This is the lower deck of a small racing-type quadcopter; the rest of the frame is built up on it. We need 500 a year.

Datum: midway between the four motors (±84, ±75 mm), nose toward -y. On top stand five 5.6 mm spacers, tapped M3, at (±15.25, -83), (0, -57.5) and (±7.5, 62). Each arm root takes two M3 screws from below, at (±6.45, -59.9), (±14.3, -61.5), (±8.45, 51.9) and (±16.1, 54.2); these screws also locate the arms. Board stacks: 30.5 mm square M3 at y = -30 and 25.5, and 20 mm square M2 at y = -30 and 18.5. Two upright 2 mm plates at x = ±11.1 have tabs 4.5 mm long and 2.7 mm deep at y = -88.5 and -77.

Each motor lifts 15 N. Motor wires may chafe on the deck, so it mustn't conduct. Keep it light. Outdoor use.

The deck has to insulate and stay light, so it is routed from 3 mm phenolic laminate. That thickness also swallows the 2.7 mm tabs.

If the deck alone carried the bending of full thrust, 30 N × 72 mm would act on the 24 mm of width left beside the middle vents. That gives about 60 MPa, against roughly 100 MPa at break.

The body is 37 mm wide, which leaves 1.65 mm outside the 30.5 mm stack holes. It narrows to 32 mm between those holes and widens to 41 mm under the rear arms. Vents and a nose window take out weight.

Spacer and root holes are 3.15 mm, closer than the 3.2 mm stack holes, because their screws locate the arms. The plate is turned over to give them a 0.3 mm lead-in underneath. Tab slots have 0.05 mm of play and dog-bone reliefs, since a round cutter can't leave the square corners that the tabs need. The slots are drawn 2.05 mm wide, for upright plates of exactly 2 mm. Those plates are laminate too, which is sold within 0.2 mm of its thickness, and a 2.2 mm plate would be 0.15 mm too thick to go in. Measure each batch of their sheet before routing, and cut the slots 0.05 mm wider than it.

The part in CadQuery (millimetres):

```python
"""Bottom plate."""

import math

import cadquery as cq

MOTOR_X, MOTOR_Y = 84, 75  # a 127 mm propeller clears the nose spacers by 3
FRONT_SWEEP, REAR_SWEEP = 11, 17
DECK_T = 3
PLATE_T = 2
NOSE_POST, CENTRE_POST, TAIL_POST = (15.25, -83), (0, -57.5), (7.5, 62)
M3_CLEAR = 3.2
M2_CLEAR = 2.2
M3_FIT, HOLE_LEAD = 3.15, 0.3  # close holes and their lead-in, for the screws that locate the arms
CORNER_R = 1.2  # least inside radius of the routed plates' outlines and windows
ROOT_HOLES = (79, 71)
DECK_NOSE = [(0, -93, 20), (7, -91.5, 1.5), (8.5, -94.5, 1.5), (13, -93.5, 8), (18.5, -85.5, 10), (18.5, -79, 4)]
DECK_WAIST = [(15.5, -74.5, 3), (15.5, -69.5, 3), (18.5, -66.5, 3), (18.5, -40.5, 4), (16, -37, 4), (16, -22, 4),
              (18.5, -18.5, 4), (18.5, 14, 4), (16, 17.5, 4), (16, 26.5, 4), (18.5, 30, 4), (18.5, 43, 6)]
DECK_TAIL = [(20.5, 47, 4), (20.5, 59, 3), (13, 61.5, 3), (11, 68, 3), (0, 66, 10)]
NOSE_WINDOW = [(0, -90.5, 8), (6.5, -88, 2), (8, -79, CORNER_R), (0, -80, 12)]
NOSE_VENT = [(x, y, CORNER_R) for x, y in ((4.5, -75), (9.5, -73), (9.5, -67.5), (4.5, -66))]
DECK_VENT = [(x, y, CORNER_R) for x, y in ((5, -5.5), (11.5, -3), (11.5, 5.5), (5, 3))]
STACK_SMALL, SMALL_STACKS_Y = 20, (-30, 18.5)  # 20 mm M2 flight stacks
STACK_LARGE, LARGE_STACKS_Y = 30.5, (-30, 25.5)  # 30.5 mm M3 flight stacks
DECK_VENTS_Y = (*SMALL_STACKS_Y, sum(SMALL_STACKS_Y) / 2, 38.5)
CAMERA_GAP = 20.2  # for a 20 mm camera
CAMERA_X = (CAMERA_GAP + PLATE_T) / 2
LOWER_TABS = ((-88.5, 4.5), (-77, 4.5))
TAB_PLAY = 0.05
DOG_BONE_R = 0.8
SIDES = (-1, 1)
DOWNWARD = cq.Plane(origin=(0, 0, 0), xDir=(1, 0, 0), normal=(0, 0, -1))
MOTORS = [cq.Location((side * MOTOR_X, end * MOTOR_Y, 0), (0, 0, 1), (0 if side > 0 else 180) + side * end * sweep)
          for end, sweep in ((-1, FRONT_SWEEP), (1, REAR_SWEEP)) for side in SIDES]


def pair(x, y):
    return [(-x, y), (x, y)]


def root_screws(motors):
    return [(motor * cq.Location((-at, 0, 0))).toTuple()[0][:2] for motor in motors for at in ROOT_HOLES]


FRONT_ROOTS, REAR_ROOTS = root_screws(MOTORS[:2]), root_screws(MOTORS[2:])
CORNER_POSTS = pair(*NOSE_POST) + pair(*TAIL_POST)
POSTS = CORNER_POSTS + [CENTRE_POST]
CLOSE_HOLES = POSTS + FRONT_ROOTS + REAR_ROOTS


def rounded(corners):
    """A deck-thick prism through corners (x, y, radius)."""
    points = [cq.Vector(x, y) for x, y, _ in corners]
    arcs = []
    for i, (_, _, r) in enumerate(corners):
        point = points[i]
        back = (points[i - 1] - point).normalized()
        ahead = (points[(i + 1) % len(points)] - point).normalized()
        half_angle = back.getAngle(ahead) / 2
        reach = r / math.tan(half_angle)
        middle = point + (back + ahead).normalized() * (r / math.sin(half_angle) - r)
        arcs.append((point + back * reach, middle, point + ahead * reach))
    outline = cq.Workplane("XY").moveTo(arcs[-1][2].x, arcs[-1][2].y)
    for start, middle, end in arcs:
        outline = outline.lineTo(start.x, start.y).threePointArc((middle.x, middle.y), (end.x, end.y))
    return outline.close().extrude(DECK_T)


def whole(half):
    """The corners of an outline that is symmetric about x = 0."""
    return half + [(-x, y, r) for x, y, r in reversed(half) if x]


def both_sides(corners):
    """A window and its mirror image."""
    return rounded(corners).mirror("YZ", union=True)


def tab_slot(x, y, length):
    """Square-ended slot for a camera plate's tab, with a dog-bone relief at each corner."""
    w, h, r = (PLATE_T + TAB_PLAY) / 2, (length + TAB_PLAY) / 2, DOG_BONE_R
    return (
        cq.Workplane("XY", origin=(x, y, 0))
        .moveTo(-w, h)
        .lineTo(w, h)
        .threePointArc((w + r, h - r), (w, h - 2 * r))
        .lineTo(w, 2 * r - h)
        .threePointArc((w + r, r - h), (w, -h))
        .lineTo(-w, -h)
        .threePointArc((-w - r, r - h), (-w, 2 * r - h))
        .lineTo(-w, h - 2 * r)
        .threePointArc((-w - r, h - r), (-w, h))
        .close()
        .extrude(DECK_T)
    )


plate = (
    rounded(whole(DECK_NOSE + DECK_WAIST + DECK_TAIL))
    .cut(rounded(whole(NOSE_WINDOW)))
    .cut(both_sides(NOSE_VENT))
)
for y in DECK_VENTS_Y:
    plate = plate.cut(both_sides(DECK_VENT).translate((0, y, 0)))
for tab_y, length in LOWER_TABS:
    for x, y in pair(CAMERA_X, tab_y):
        plate = plate.cut(tab_slot(x, y, length))

# places on the plate's underside
plate = (
    plate.copyWorkplane(cq.Workplane(DOWNWARD))
    .pushPoints([(x, -y) for x, y in CLOSE_HOLES])
    .cskHole(M3_FIT, M3_FIT + 2 * HOLE_LEAD, 90)
)
for places, pitch, hole in ((LARGE_STACKS_Y, STACK_LARGE, M3_CLEAR), (SMALL_STACKS_Y, STACK_SMALL, M2_CLEAR)):
    for y in places:
        plate = (
            plate.copyWorkplane(cq.Workplane("XY", origin=(0, y, DECK_T)))
            .rarray(pitch, pitch, 2, 2)
            .hole(hole)
        )

result = plate
```
